Design the upright that holds the sheet covers beside a cart's wheel. Heights are from the floor, depths from the covers' back face.

Two covers meet on the upright's centre line. Each is held by M8 screws 18 mm from that line, at heights 132 and 416. The upright hangs from a steel edging whose underside is at 438; the covers end at 111.

A removable crossbar runs from this upright to the next, and comes off for wheel changes. Its M6 screw lies lengthwise to the cart, at height 123 and depth 21. The bar may arrive from either side. Steering parts swing past 40 behind the covers.

Allow for a 0.5 kN push at the bottom edge. Swarf and oily dust are normal. Yearly need: 320.

This is a short cantilever that must take threads in two directions. An S235 channel, 70 × 30 × 8, offers a face for the covers and two side walls for the crossbar. No standard rolled channel has this size, so it is welded from 8 mm flat: one strip 70 wide for the face and two 22 wide for the walls, with fillets of 3 mm throat along the inner corners.

It is 327 long, from the edging at 438 down to the covers' lower edge. The 30 depth stays inside the 40 available. A 0.5 kN push at the bottom gives 164 N m at the weld, about 50 MPa with the section's 3.26 cm³.

Four M8 threads go through the 8 mm face, 18 each side of the centre line. They are tapped through a template after the frame is welded, so weld distortion does not shift the pattern. One M6 line crosses both side walls at height 123 and depth 21, so the same piece serves a crossbar from left or right. At that depth it passes behind the tips of the cover screws.

CAD program (build123d, mm):

```python
"""Wheel post, lying down: x is the height above the floor, z the depth from the covers' back face."""

from build123d import *

HEIGHT = 600
DECK_T = 12
BAND_H = 150
UNDER_DECK = HEIGHT - DECK_T
UNDER_BAND = UNDER_DECK - BAND_H
SEAM = 1
SKIRT_LOW, SKIRT_TOP = 111, UNDER_BAND - SEAM
SKIRT_MID = (SKIRT_LOW + SKIRT_TOP) / 2
SCREW_EDGE = 18
SCREW_RISE = 142
SCREW_ROWS = (SKIRT_MID - SCREW_RISE, SKIRT_MID + SCREW_RISE)
POST_W = 70
POST_D = 30
POST_T = 8
RAIL_W = 24
SILL_SCREW = 21
RAIL_ROWS = (SKIRT_LOW + RAIL_W / 2, UNDER_BAND - RAIL_W / 2)
PY = (0, 1, 0)
CUT = Mode.SUBTRACT


def holes(points, diameter):
    """Through holes along z."""
    with Locations(*points):
        Hole(diameter / 2)


def rod(start, way, diameter, length, mode=Mode.ADD):
    with Locations(Plane(start, z_dir=way)):
        Cylinder(diameter / 2, length, align=(Align.CENTER, Align.CENTER, Align.MIN), mode=mode)


def slab(size, z0, z1, centre=(0, 0), radius=0, mode=Mode.ADD):
    """A rectangular pad or pocket between two heights."""
    with BuildSketch(Plane.XY.offset(z0)) as sketch:
        with Locations(centre):
            RectangleRounded(*size, radius) if radius else Rectangle(*size)
    extrude(sketch.sketch, z1 - z0, mode=mode)


width = POST_W
columns = (-SCREW_EDGE, SCREW_EDGE)
sill = True

with BuildPart() as part:
    height, middle = UNDER_BAND - SKIRT_LOW, ((UNDER_BAND + SKIRT_LOW) / 2, 0)
    slab((height, width), 0, POST_D, middle)
    slab((height, width - 2 * POST_T), POST_T, POST_D, middle, mode=CUT)
    holes([(row, column) for column in columns for row in SCREW_ROWS], 8)
    if sill:
        rod((RAIL_ROWS[0], -width / 2, SILL_SCREW), PY, 6, width, CUT)

result = part.part
```
